A steering pinion is keyed on a reducer's shaft and must not creep off its end. One M6 screw in the shaft's end clamps it against a shoulder; this piece passes the screw's force to the pinion.

Requirements, from the shaft's axis and the pinion's outer face:
- Pinion: bore 20, root diameter 43.75, with a keyway that reaches 12.8 from the axis.
- The shaft ends 0.5 inside the pinion's face.
- Clamping force 4 kN. Spur teeth add no thrust.
- A larger gear turns alongside, with its tooth tips 22.5 from the axis.
- Exposed to floor dust under the truck.
- 300 pieces a year.

The washer must bridge the bore, cover the keyway and stay clear of the neighbouring gear. A diameter of 32 does all three: it reaches 3.2 past the keyway and stops 6.5 short of the gear's tips.

It is cut by laser from 3 mm S235, with a 6.6 hole for the screw, then tumbled and zinc plated against rust.

The screw's head presses at a radius of about 5 and the pinion supports at 10. Across a diameter, 2 kN × 3.2 mm bends a section of 25.4 by 3, which gives 167 MPa, below the yield of 235. An M6 screw tightened to its full 9 kN or so would dish the washer, so the tightening torque has to be set for 4 kN. The 0.5 gap to the shaft ensures that the force lands on the pinion.

CAD program (FreeCAD, mm):

```python
"""End washer."""

import FreeCAD as App
import Part
from FreeCAD import Vector

CLEAR = {3: 3.4, 4: 4.5, 5: 5.5, 6: 6.6, 8: 9, 10: 11, 12: 13.5, 16: 17.5}  # clearance holes, ISO 273 medium
END_WASHER_T = 3  # each pinion is keyed, and a screw and washer clamp it against its shaft's shoulder

washer = Part.makeCylinder(16, END_WASHER_T)
hole = Part.makeCylinder(CLEAR[6] / 2, END_WASHER_T + 2, Vector(0, 0, -1))

result = washer.cut(hole)
Part.show(result)
```
